- Closes the rear of a joint motor, carries the rotor's rear bearing and holds the brake. Four are needed a year.
- Datum: the motor housing's end face, on the rotor axis.
- Housing: bore 69.04, outside 80, four M2.5 threads on a 74.5 circle. The windings stop 3 mm inside the face.
- Bearing: 20 × 32 × 7, its front flush 2.5 mm inside the housing. Its outer ring mustn't creep.
- Brake: 54 across, 1.5 N·m, bearing 7 mm behind the face. Three M3 screws on a 46 circle come through it from behind.
- The motor leads pass at radius 31 in an insulating sleeve of 5.5 outside diameter.
- The rotor turns at up to 1,600 rpm in a closed, dry housing.

What matters here is that the bearing runs true to the housing bore. I turn the shield from aluminium bar, with the bearing seat and the locating spigot about one axis.

The spigot is 68.98 mm across, which leaves 0.06 mm of play in the housing. It is 2.5 mm long and so stays 0.5 mm off the windings. The bearing seat is 31.98 mm, a light press that stops the outer ring from creeping. Behind it a lip 2.4 mm thick backs the ring.

The brake bears on the flat rear face. Its three M3 threads go right through 9.5 mm of metal. At 1.5 N·m each screw sees only about 22 N, so aluminium threads are ample. The disc is 79.6 mm across, just inside the housing's outline, so it passes wherever the housing does.

The part in CadQuery (millimetres):

```python
"""End shield 70. z = 0 is the face that bears on the housing."""

import cadquery as cq

LEAD_IN = 0.5
PRESS = 0.02
SLIP = 0.1
CHAMFER = 0.3
SHIELD_SPIGOT = 2.5

# motor 70
stator_d = 69
barrel_d = 80
shield_t = 7
shield_clearance_d = 2.9  # M2.5
brake_m = 3
brake_pcd = 46
lead_r = 31
bush_d = 5.5

# Diameter and width of the bore that takes a bearing: 6804, N7
seat_d, width = 32 - PRESS, 7

spigot, outside, floor = (stator_d - PRESS) / 2, barrel_d / 2 - 0.2, SHIELD_SPIGOT - width - SLIP

# The half section of the turned piece, from (radius, z)
shield = (
    cq.Workplane("XZ")
    .polyline([
        (seat_d / 2, SHIELD_SPIGOT - CHAMFER),
        (seat_d / 2 + CHAMFER, SHIELD_SPIGOT),
        (spigot - LEAD_IN, SHIELD_SPIGOT),
        (spigot, SHIELD_SPIGOT - LEAD_IN),
        (spigot, 0),
        (outside, 0),
        (outside, -shield_t + CHAMFER),
        (outside - CHAMFER, -shield_t),
        (seat_d / 2 - 2, -shield_t),
        (seat_d / 2 - 2, floor),
        (seat_d / 2, floor),
    ])
    .close()
    .revolve(360, (0, 0), (0, 1))
)

# shield screws
shield = (
    shield.faces(">Z").workplane(origin=(0, 0, 0))
    .polarArray((stator_d + barrel_d) / 4, 45, 360, 4)
    .hole(shield_clearance_d)
)

# brake screws
shield = (
    shield.faces(">Z").workplane(origin=(0, 0, 0))
    .polarArray(brake_pcd / 2, 30, 360, 3)
    .hole(brake_m)
)

# lead bush
shield = (
    shield.faces(">Z").workplane(origin=(0, 0, 0))
    .pushPoints([(0, lead_r)])
    .hole(bush_d)
)

result = shield
```
